On a robot arm, the output of the elbow joint has to be turned through a right angle into the forearm. The joint offers an 81.94 mm spigot, 16 mm long, with eight radial M5 threads 8 mm from its shoulder and a 3 mm pin, 3.5 mm from the shoulder on the forearm's side, that stands out 2 mm midway between two of them; the forearm is a 65 mm tube with a 60 mm bore 25 mm deep and six 4.2 mm holes 12 mm from its end, its axis 48 mm from the joint's shoulder and its end 66 mm from the joint's axis. The tube is bonded on with retaining compound, which takes up the play and carries the moment, and is screwed as well. A cable harness passes through, peak torque is 150 N m, dust must stay out, and 20 are needed a year.

A hollow corner with a closed back would waste much of a solid block. Twenty a year justify a pattern and core, so it is sand-cast in A356, and only the two connections are machined.

The barrel is 106 mm across and ends in a half sphere with a 5 mm wall. The dome closes the back without a separate cover and gives the harness room to turn. At the joint the wall grows to 12 mm round an 82 mm socket. This takes eight countersunk M5 screws, and a slot for the pin sets the angle.

The forearm's side ends in a 59.94 mm spigot, 24 mm long, that fills the tube's bore and is tapped for six M4 screws. Its 44 mm bore passes the harness. This is the slimmest section: 150,000 / 15,000 = 10 MPa at peak torque, before the screw holes. A 4 mm radius blends neck and barrel.

CAD program (CadQuery, mm):

```python
"""Forearm elbow. Takes the third joint's output and turns it into the forearm."""

import math
import cadquery as cq

CLEAR = {3: 3.4, 4: 4.5, 5: 5.5, 6: 6.6, 8: 9, 10: 11}  # ISO 273 medium
SUNK, SINK = 2.24, 0.4  # ISO 10642: head diameter over thread, and how far the head lies under the surface
SLIP = 0.06
LEAD = 0.5

# The medium joint
BARREL = 106
GEAR = 90  # the bore that leads to it
PLUG = GEAR - 8
PLUG_L = 16
RADIAL = (5, 20)  # thread, length

RADIAL_SCREWS = 8
HOUSING_WALL = 4.5
BLEND = 4
CLOCK_PIN = (3, 6)
CLOCK_Z = 3.5
FORE_TUBE = (65, 4)
LINK_WALL = 3
LINK_PLUG = 24
LINK_SCREWS = 6
ELBOW_Z, ELBOW_X, ELBOW_DOME = 48, 66, 42

LINK_PLUG_D = FORE_TUBE[0] - 2 * LINK_WALL + 1
LINK_BORE = LINK_PLUG_D - 16


def neck_frame(x, z):
    """The end face of a side neck, its z pointing outward."""
    return cq.Workplane(cq.Plane(origin=(x, 0, z), xDir=(0, 0, -1), normal=(1, 0, 0)))


def domed_barrel(d, *foot):
    """A barrel that ends in a half sphere, from the (diameter, z) corners of its open end."""
    r = d / 2
    top = (0, ELBOW_DOME + r)
    middle = (-r * math.sqrt(0.5), ELBOW_DOME + r * math.sqrt(0.5))
    return (
        cq.Workplane("XZ")
        .polyline([top, (0, foot[0][1]), *((-w / 2, z) for w, z in foot), (-r, ELBOW_DOME)])
        .threePointArc(middle, top)
        .close()
        .revolve(360, (0, 0, 0), (0, 1, 0))
    )


def elbow_room(start, neck_end):
    wide = BARREL - 2 * HOUSING_WALL - 1
    room = domed_barrel(wide, (PLUG - 5, start), (PLUG - 5, PLUG_L + 3), (wide, PLUG_L + 14))
    return room.union(neck_frame(neck_end, ELBOW_Z).circle(LINK_BORE / 2).extrude(-neck_end))


def socket(body):
    """The bore that takes a joint's output flange, with the slot for its clocking pin and the countersinks."""
    bore = (
        cq.Workplane("XZ")
        .polyline([(0, 0), (PLUG / 2 + LEAD, 0), (PLUG / 2, LEAD), (PLUG / 2, PLUG_L + 0.5), (0, PLUG_L + 0.5)])
        .close()
        .revolve(360, (0, 0, 0), (0, 1, 0))
    )
    slot = cq.Workplane("XY").center(PLUG / 2, 0).slot2D(6, CLOCK_PIN[0] + 0.1).extrude(CLOCK_Z + 2)
    body = body.cut(bore).cut(slot)

    hole = CLEAR[RADIAL[0]] / 2
    mouth = SUNK * RADIAL[0] / 2 + SINK + LEAD
    inner, outer = PLUG / 2 - 1, BARREL / 2 + LEAD
    screw = (
        cq.Workplane("XZ", origin=(0, 0, PLUG_L / 2))
        .polyline([(inner, 0), (inner, hole), (outer - (mouth - hole), hole), (outer, mouth), (outer, 0)])
        .close()
        .revolve(360, (0, 0, 0), (1, 0, 0))
    )
    for k in range(RADIAL_SCREWS):
        body = body.cut(screw.rotate((0, 0, 0), (0, 0, 1), (k + 0.5) * 360 / RADIAL_SCREWS))
    return body


def link_plug():
    """The spigot that a link tube slides over, tapped for its screws."""
    d = LINK_PLUG_D - SLIP
    plug = (
        neck_frame(ELBOW_X, ELBOW_Z)
        .circle(d / 2)
        .circle(LINK_BORE / 2)
        .extrude(LINK_PLUG)
        .faces(">X")
        .edges(cq.selectors.RadiusNthSelector(-1))
        .chamfer(LEAD)
    )
    screw = (
        cq.Workplane("XY", origin=(ELBOW_X + LINK_PLUG / 2, 0, ELBOW_Z + d / 2 - 9))
        .circle(FORE_TUBE[1] / 2)
        .extrude(9 + LEAD)
    )
    for k in range(LINK_SCREWS):
        plug = plug.cut(screw.rotate((0, 0, ELBOW_Z), (1, 0, ELBOW_Z), (k + 0.5) * 360 / LINK_SCREWS))
    return plug


# A barrel with a side neck blended into it
elbow = (
    domed_barrel(BARREL, (BARREL, 0))
    .union(neck_frame(ELBOW_X, ELBOW_Z).circle(FORE_TUBE[0] / 2).extrude(-ELBOW_X))
    .edges("%BSPLINE")
    .fillet(BLEND)
)
elbow = elbow.faces("<Z").edges().chamfer(1)
elbow = elbow.cut(elbow_room(-1, ELBOW_X + 1))
elbow = socket(elbow)
elbow = elbow.union(link_plug())

result = elbow
```
